The suction fan of a window cleaning robot needs a carrier for its motor that also leads the air on. Datum: the fan's axis, z = 0 on four screw posts, positive away from the impeller.

- Posts: radius 44 mm, at 68, 128, 248 and 308 degrees, for 2.9 mm screws.
- Fan well below: bore radius 37.4 mm, rim at z = -1. A foam ring 1.5 mm thick must seal there.
- Impeller: 70 mm across, its back at z = -5.4, 21,700 rpm.
- Motor: can 35.8 mm, face at z = -1.5, boss 13 x 3.5 mm, two M3 holes 25 mm apart, 128 g. It gets warm.
- Hood above: rests on this part beyond radius 37.4 mm, roof at z = 8, outlet round the motor with radius 22.5 mm.
- Air: 3.5 l/s leaves the impeller's rim swirling clockwise, seen from the motor's side, and must reach the outlet with little loss.
- 50,000 a year.

Air has to pass between the motor and the outer ring, so something must bridge that gap anyway. Eight curved return vanes do it: they carry the motor and take the swirl out of the air, which recovers pressure. They are 1.6 mm thick and end 0.8 mm under the hood's roof.

The part is moulded in PC-ABS, which stands the motor's warmth better than plain ABS. The motor sits in a cup of 36.1 mm bore. Its screws are countersunk into the cup's floor, because that floor is only 1.2 mm from the spinning impeller.

Between the inner plate, radius 31 mm, and the ring, radius 35.7 mm, about 850 mm² stays open. The air rises through it at about 4 m/s.

A 2.5 mm deep collar, of which 1.5 mm enters the well, centres the mount there with 0.3 mm of play all round. The 2 mm flange squeezes the foam from 1.5 to 1 mm, and four ears lie on the posts.

The part in CadQuery (millimetres):

```python
"""Fan mount. A cup for the motor, joined to a ring that pilots in the fan well by return vanes, which turn the air's swirl into pressure.

The datum on the screw posts is at the height Z_MOUNT = 49 here, not at 0."""

import math
import cadquery as cq

WALL = 2
SCREW = dict(d=2.9, length=9.5, head_d=5.5, head_h=2.4, pilot=2.3, clear=3.2, boss=6.2)
FAN_SCREW_R, FAN_SCREW_ANGLES = 44, (68, 128, 248, 308)
EAR_D = 7.4
FAN_WELL_R = 37.4
Z_MOUNT = 49
Z_FAN_MOTOR, Z_MOUNT_PAN = 47.5, 44.8
FAN_MOTOR_D = 35.8
FAN_BOSS_D = 13
FAN_SCREW_PITCH = 25
MOUNT_PLATE_R, MOUNT_VANES, RETURN_VANE = 31, 8, [(36.2, 0), (30, -21), (23.5, -30)]  # radius and angle
Z_HOOD_ROOF = 57


def turned(points):
    """The solid that a section of (radius, height) corners sweeps about Z."""
    return cq.Workplane("XZ").polyline(points).close().revolve(360, (0, 0, 0), (0, 1, 0))


def drafted(points, width, root, tip, draft):
    """A curved wall with its full width at the height root, which narrows toward tip."""
    tip_width = width - 2 * abs(tip - root) * math.tan(math.radians(draft))
    sections = [arc_plan(points, width, root).val(), arc_plan(points, tip_width, tip).val()]
    return cq.Workplane(obj=cq.Solid.makeLoft(sections, True))


def polar(radius, angle):
    return radius * math.cos(math.radians(angle)), radius * math.sin(math.radians(angle))


def arc_plan(points, width, z):
    """A blade, vane or rib through three points of radius and angle."""
    path = [cq.Vector(*polar(*point)) for point in points]
    arc = cq.Edge.makeThreePointArc(*path)
    centre, reach = arc.arcCenter(), width / 2 / arc.radius()
    inner = [centre + (p - centre) * (1 - reach) for p in path]
    outer = [centre + (p - centre) * (1 + reach) for p in path]
    return (
        cq.Workplane("XY", origin=(0, 0, z))
        .moveTo(inner[0].x, inner[0].y)
        .threePointArc(inner[1], inner[2])
        .tangentArcPoint(outer[2], relative=False)
        .threePointArc(outer[1], outer[0])
        .tangentArcPoint(inner[0], relative=False)
        .close()
    )


FAN_SCREWS = [polar(FAN_SCREW_R, angle) for angle in FAN_SCREW_ANGLES]


def fan_flange(bore_r):
    """The ring with four ears that mount and hood share."""
    base = cq.Workplane("XY", origin=(0, 0, Z_MOUNT))
    flange = base.circle(FAN_WELL_R + WALL + 0.3).extrude(WALL)
    for (x, y), angle in zip(FAN_SCREWS, FAN_SCREW_ANGLES):
        ear = (
            cq.Workplane("XY", origin=(x / 2, y / 2, Z_MOUNT))
            .slot2D(FAN_SCREW_R + EAR_D, EAR_D, angle)
            .extrude(WALL)
        )
        flange = flange.union(ear)
    return (
        flange.faces(">Z").workplane(origin=(0, 0, 0))
        .hole(2 * bore_r)
        .pushPoints(FAN_SCREWS)
        .hole(SCREW["clear"])
    )


cup, top, well = FAN_MOTOR_D / 2 + 0.15, Z_MOUNT + WALL, FAN_WELL_R
hole = FAN_BOSS_D / 2 + 0.05

pilot = turned([(well - 1.7, Z_MOUNT), (well - 1.6, Z_MOUNT - 2.5), (well - 0.5, Z_MOUNT - 2.5), (well - 0.2, Z_MOUNT)])
motor_cup = (
    turned([(hole, Z_MOUNT_PAN), (cup + 1.7, Z_MOUNT_PAN), (cup + 1.8, Z_MOUNT), (MOUNT_PLATE_R, Z_MOUNT), (MOUNT_PLATE_R, top), (cup + 1.8, top),
            (cup + 1.7, top + 3), (cup + 0.2, top + 3), (cup, Z_FAN_MOTOR), (hole, Z_FAN_MOTOR)])
    .faces("<Z").edges(cq.selectors.RadiusNthSelector(-1)).fillet(1)
)
vane = drafted(RETURN_VANE, 1.6, Z_MOUNT, Z_HOOD_ROOF - 0.8, 1.5)

mount = fan_flange(well - 1.7).union(pilot).union(motor_cup)
for k in range(MOUNT_VANES):
    mount = mount.union(vane.rotate((0, 0, 0), (0, 0, 1), k * 360 / MOUNT_VANES))

mount = (
    mount.faces("<Z").workplane(origin=(0, 0, 0))
    .pushPoints([(-FAN_SCREW_PITCH / 2, 0), (FAN_SCREW_PITCH / 2, 0)])
    .cskHole(3.2, 6.8, 90)
)

result = mount
```
